- Carries and turns the blade of a hand-set damper in an exhaust duct, through 90°.
- Datum: the duct's axis, with x along the shaft toward the lever.
- Duct: 150 mm outside, 1 mm wall, with a 10.4 mm hole on each side.
- Support plate outside the duct: x = 84 to 86, with a 10.4 mm hole.
- Hand lever: x = 86 to 89, with a 10.1 mm bore; it must turn with the shaft.
- Blade: a flat disc 144 mm in diameter and 1.5 mm thick, with 4.5 mm clearance holes at x = ±40. It goes in through the open end of the duct after the shaft.
- Torque by hand about 1 N m; the air's suction is 100 Pa.
- Air with some IPA vapour, 15 to 30 °C.
- 40 a year.

The holes call for a 10 mm shaft, and drawn 304 bar has that size already. I saw it to 170.1 mm and mill only what the blade needs, so there is no turning.

The blade wants a flat seat. A flat 3 mm off the axis is 8 mm wide and leaves 8 mm of metal under it for two M4 threads at x = ±40. The flat is 145 mm long and ends inside the 148 mm bore, so the shaft is still fully round where it turns in the duct's walls.

The plain end stands 6 mm outside the duct, so it can't slip out of its hole. The other end passes 0.1 mm beyond the lever, which is welded to it there. Air load is no concern: 100 Pa on the whole bore is under 2 N. The shaft is passivated after milling.

The part in OpenSCAD (millimetres):

```openscad
// Damper shaft. Along z; the blade is screwed to its flat.

$fn = 96;

BRACKET = 3;
DUCT = 150;
QUADRANT_X = 86;
DAMPER_SHAFT = 10;
SHAFT_FLAT = [DUCT - 5, 3];  // length, height above the axis
BLADE_SCREW = 40;
SCREW_HOLE = 4;

module shaft() {
    start = -DUCT / 2 - 6;
    end = QUADRANT_X + BRACKET + 0.1;
    translate([0, 0, start])
        cylinder(d = DAMPER_SHAFT, h = end - start);
}

module flat() {
    length = SHAFT_FLAT[0];
    translate([-6, SHAFT_FLAT[1], -length / 2])
        cube([12, 3, length]);
}

difference() {
    shaft();
    flat();
    for (s = [-1, 1])
        translate([0, 0, s * BLADE_SCREW])
            rotate([90, 0, 0])
                cylinder(d = SCREW_HOLE, h = 12, center = true);
}
```
